Between the deck of a low robot and the bright rim along its flank lies a flat strip, which also ties the rim to the frame. Distances are inward from the flank's face, in mm.

- The rim's visible edge ends at 30. Below it a tongue reaches in to 44, and its top is level with the frame.
- The frame's side wall has a flat flange from 52 to 155, with M5 nuts at 108, placed ±130 and ±385 from the robot's middle.
- The deck starts at 125; its top is 4 above the frame. Beyond 400 from the robot's middle its edge curves inward.
- A loose rubber mat, 2 thick, covers everything from 90 inward.
- A tray for totes, held by four bolts, stands 26 above the deck from 110 inward. Its side rail runs higher up, from 96 to 110.
- Similar strips round the robot's ends start 450 from its middle.
- Staff may push a stopped robot by the rim, with up to 200 N.
- No screws should be visible, and the top must be flush with the deck. It is made 200 times a year.

A flush top fixes the thickness at 4. In 5052 sheet that is also enough for M5 countersunk heads, which sink about 3.1.

The strip runs from 30.5 to 124, which leaves 0.5 to the rim and 1 to the deck. Where the deck curves away, that gap opens to about 7 at the strip's ends, under the mat. It is 897 long, 1.5 short of the end strips at each end, so the seams look even and tolerances don't add up. Laser cutting gives the clean straight edges that show here.

Its outer 13.5 lies on the rim's tongue and is bonded there, so rim and strip go on as one. The rest bears on the side wall's flange. Four screws at 108 hold both. They sit 18 inside the mat's edge, so the mat hides them and its edge folds back for service. The tray's rail runs right over them, so the tray must come off before a straight driver reaches them. A push of 200 N is 50 N a screw if all share it evenly. Square to the flank at an end of the rim, it puts about 200 x 318.5 / 255 = 250 N on the last screw, which is still little for an M5.

The strip is powder coated, since its outer 60 stays in view.

The model, in CadQuery:

```python
"""Side border."""

import cadquery as cq

HALF_WIDTH = 500
FLANK = 450
SEAM = 1.5
SIDE_LENGTH = 2 * (FLANK - SEAM)
RIM_LAND = 30
DECK_T = 4
DECK_INSET = 125
SIDE_BORDER_SCREWS = [(x, 392) for x in (-385, -130, 130, 385)]  # under the edge of the mat
CLEAR = {3: 3.4, 4: 4.5, 5: 5.5, 6: 6.6, 8: 9, 12: 13.5}
SINK = 2.24  # head of an ISO 10642 screw, in diameters

inset0, inset1 = RIM_LAND + 0.5, DECK_INSET - 1

border = (
    cq.Workplane("XY", origin=(0, -inset1, 0))
    .box(SIDE_LENGTH, inset1 - inset0, DECK_T, centered=(True, False, False))
    .copyWorkplane(cq.Workplane("XY", origin=(0, -HALF_WIDTH, DECK_T)))
    .pushPoints(SIDE_BORDER_SCREWS)
    .cskHole(CLEAR[5], SINK * 5, 90, depth=6)
)

result = border
```
